The user of a vacuum pump reads its oil level through a tall gauge glass in the front of the oil box. This part holds the glass and shows the permitted levels. The datum is the window's centre, on the box's seat face.
- The seat lies in a recess 143 mm high, 35 mm wide and 10 mm deep, with 6.5 mm corners. The front should end level with the panel around it; screw heads and marks may stand proud.
- Two M6 threaded holes, 61.5 mm above and below centre, take cap screws.
- The glass is 100 × 24 × 3 mm with round ends and must stand 0.3 mm off the seat. A 1 mm rubber cushion of the same outline lies in front of it.
- The window in the box is 86 × 10 mm.
- Highest and lowest oil levels: 32.5 mm above and below centre.
- Oil at 75 °C and up to 0.5 bar gauge presses on the glass inside an oblong seal, 94 × 18 mm.
- Yearly volume: 3,000.

The glass has to be held tight without being cracked by the screws. The bezel's back therefore lands on the box, metal to metal, and a recess 4.3 mm deep takes the 0.3 mm gap, 3 mm of glass and 1 mm of cushion. However hard the screws are tightened, the squeeze stays the same. The recess leaves at least 0.3 mm round the glass, so only rubber touches it.

The oil pushes with 1,620 mm² × 0.05 MPa = 81 N. The seal pushes harder: its 2.65 mm cord, squeezed by a quarter, gives roughly 3 N/mm, or 630 N on its length of 209 mm. A lip 5.7 mm thick round the opening carries both, some 710 N, to the two screws. Over the 123 mm between them this bends the two side walls, 4.5 × 10 mm each, to about 90 MPa even without the lip's help; A380 yields at about 160 MPa.

It is die cast in A380 and painted. Recess, screw seats and level marks all come out of the die, with draft, and need no machining. Pockets beside the screws keep thick lumps out of the casting.

The opening is 10 mm wide and flares to about 17 mm at the front, so the level can also be read from one side. The marks are raised 0.6 mm on both sides of it.

The part in OpenSCAD (millimetres):

```openscad
// Bezel.

$fn = 96;
eps = 0.01;

CAST_R = 1;
SIDES = [-1, 1];
BEZEL_W = 34;
BEZEL_H = 142;
BEZEL_T = 10;
BEZEL_R = 6;
BEZEL_SCREW = 61.5;
SIGHT_W = 10;
SIGHT_H = 86;
LEVEL_MARK = 32.5;
GLASS_W = 24;
GLASS_H = 100;
GLASS_T = 3;
GLASS_GAP = 0.3;
CUSHION_T = 1;
GLASS_ROOM = GLASS_GAP + GLASS_T + CUSHION_T;

// Rounded rectangle, w x h at z = 0, drafted from z = low to z = high.
module drafted(w, h, r, low, high, taper) {
    hull()
        for (x = SIDES, y = SIDES)
            translate([x * (w / 2 - r), y * (h / 2 - r), low])
                cylinder(h = high - low, r1 = r - low * tan(taper), r2 = r - high * tan(taper));
}

module level_mark(w = 7, h = 2, t = 0.6, taper = 30) {
    foot = 2 * eps * tan(taper);
    top = -2 * t * tan(taper);
    translate([0, 0, BEZEL_T - eps])
        linear_extrude(height = t + eps, scale = [(w + top) / (w + foot), (h + top) / (h + foot)])
            square([w + foot, h + foot], center = true);
}

// Room for the glass, with a fillet round its floor.
module glass_room(taper = 2.5) {
    r = (GLASS_W + 1) / 2;
    fillet_r = CAST_R / 2;
    fillet_z = GLASS_ROOM - fillet_r;
    fillet_x = r - fillet_z * tan(taper) - fillet_r / cos(taper);
    steps = 16;
    hull()
        for (s = SIDES)
            translate([0, s * ((GLASS_H + 1) / 2 - r), 0])
                rotate_extrude()
                    polygon(concat(
                        [[0, -eps], [r + eps * tan(taper), -eps]],
                        [for (i = [0 : steps])
                            let (a = taper + (90 - taper) * i / steps)
                            [fillet_x + fillet_r * cos(a), fillet_z + fillet_r * sin(a)]],
                        [[0, GLASS_ROOM]]
                    ));
}

difference() {
    union() {
        drafted(BEZEL_W, BEZEL_H, BEZEL_R, 0, BEZEL_T, 1);
        // highest and lowest oil level
        for (x = SIDES, y = SIDES)
            translate([x * 12.5, y * LEVEL_MARK, 0])
                level_mark();
    }

    glass_room();

    // pockets that even the wall
    for (x = SIDES, y = SIDES)
        translate([x * 11, y * (BEZEL_SCREW - 2.5), 0])
            drafted(5, 15, 2, -eps, GLASS_ROOM, 2.5);

    // sight slot and its flared rim
    for (cut = [[GLASS_ROOM, 4], [BEZEL_T - 1.6, 65]])
        translate([0, 0, cut[0]])
            drafted(SIGHT_W, SIGHT_H, SIGHT_W / 2, -eps, BEZEL_T - cut[0] + eps, -cut[1]);

    // screw holes with room for the heads
    for (s = SIDES)
        translate([0, s * BEZEL_SCREW, 0]) {
            translate([0, 0, BEZEL_T - 4.5])
                cylinder(h = 4.5 + eps, r1 = 5.6, r2 = 6.1);
            translate([0, 0, -eps])
                cylinder(h = BEZEL_T + 2 * eps, r1 = 3.3, r2 = 4);
        }
}
```
